Where an arm leaves a drone's hub, a cover must close the corner and also stop a sliding lock collar. 300 a year. Datum: the hub's corner face on the arm's axis, x outward.
- Two plates, 62 mm apart and centred on the axis, end near x 0; the opening between the walls is 58.6 mm wide.
- The arm's clamp begins at x −13.
- A 35 mm carbon tube runs through, and the cover stays on it when the arm is drawn out.
- A 38.4 mm metal sleeve on the tube begins at x 67.
- The collar slides inward along that sleeve by hand. Its bore is 38.5 mm, its outside 50 mm, and it must stop at the sleeve's end.
- Outdoors; rain and dust should be kept from the bay.

The cover has to change from a square opening to a round tube. Printed PA12 gives that form without a mould.

A frame 12 mm deep, 57 mm wide and 61.7 mm high slips between the plates and stays 1 mm short of the clamp. From there the shell narrows to 38 mm at x 57, with walls of about 1.9 mm. Beyond x 39 it closes on the tube, with a 35.3 mm bore, and this length is bonded to it.

The collar would pass over a plain 38 mm end. I therefore add a ring of 41 mm that ends at x 66.7, just short of the sleeve. It stands 1.25 mm above the collar's bore all round, enough to stop a push by hand, and the collar can still come right back.

In the 58.6 mm opening the bare frame would leave a slit of 0.8 mm on each side, open to rain and dust. Before the cover is fitted, each side of the frame therefore gets a strip of closed-cell foam tape, 1.5 mm thick and 6 mm wide, over its full height at the outer edge, where the walls end. They squeeze it to 0.8 mm, about half its thickness. The tape rubs past the walls whenever the arm is drawn out, so it is looked at then, and replaced if it is torn or loose.

The model, in build123d; the tape is bought, and isn't drawn:

```python
"""Fairing."""

import functools
from build123d import *

FOLD_R = 408
LEAD_IN = 0.5
ARM_TUBE = (35, 31)
CORNER_R = 263
BAY_H = 62
FAIRING_ROWS = [(CORNER_R, 57, 2), (282, 47.5, 8), (302, 40.5, 16), (320, 38, 18.5)]
FAIRING_WALL, FAIRING_FRAME, FAIRING_PLAY = 1.6, 12, 0.3  # foam tape, 1.5 thick, seals the frame's sides against the walls
FAIRING_RING_D = 41  # a band that stands just over the metal sleeve, to stop the collar
SOCKET_X = -78


def along_x(points):
    """Half section of a piece turned about x, from (x, diameter)."""
    with BuildSketch() as section:
        Polygon(*[(x, d / 2) for x, d in points], align=None)
    return section.sketch


@functools.cache
def fairing_shell():
    """Square at the hub and round at the tube, with a frame that sits between the plates. x = 0 at the hub's corner."""
    width = FAIRING_ROWS[0][1]
    with BuildPart() as shell:
        for r, wide, corner in FAIRING_ROWS:
            with BuildSketch(Plane.YZ.offset(r - CORNER_R)):
                RectangleRounded(wide, wide, corner)
        loft()
        Box(FAIRING_FRAME, width, BAY_H - FAIRING_PLAY, align=(Align.MAX, Align.CENTER, Align.CENTER))
        for r, wide, corner in FAIRING_ROWS[:3]:
            with BuildSketch(Plane.YZ.offset(r - CORNER_R)):
                RectangleRounded(wide - 2.4 * FAIRING_WALL, wide - 2.4 * FAIRING_WALL, max(corner - FAIRING_WALL, 1))
        loft(mode=Mode.SUBTRACT)
        with BuildSketch(Plane.YZ):
            RectangleRounded(width - 2.4 * FAIRING_WALL, width - 2.4 * FAIRING_WALL, 1)
        extrude(amount=-FAIRING_FRAME, mode=Mode.SUBTRACT)
    return shell.part


def fairing_ring(d):
    start, end = FAIRING_ROWS[-1][0] - CORNER_R - 3, FOLD_R + SOCKET_X - CORNER_R - FAIRING_PLAY
    return along_x([(start, 0), (start, d - 1), (start + LEAD_IN, d), (end, d), (end, 0)])


with BuildPart() as fairing:
    add(fairing_shell())
    revolve(fairing_ring(FAIRING_RING_D), Axis.X)
    Cylinder((ARM_TUBE[0] + FAIRING_PLAY) / 2, FOLD_R, rotation=(0, 90, 0), mode=Mode.SUBTRACT)

result = fairing.part
```
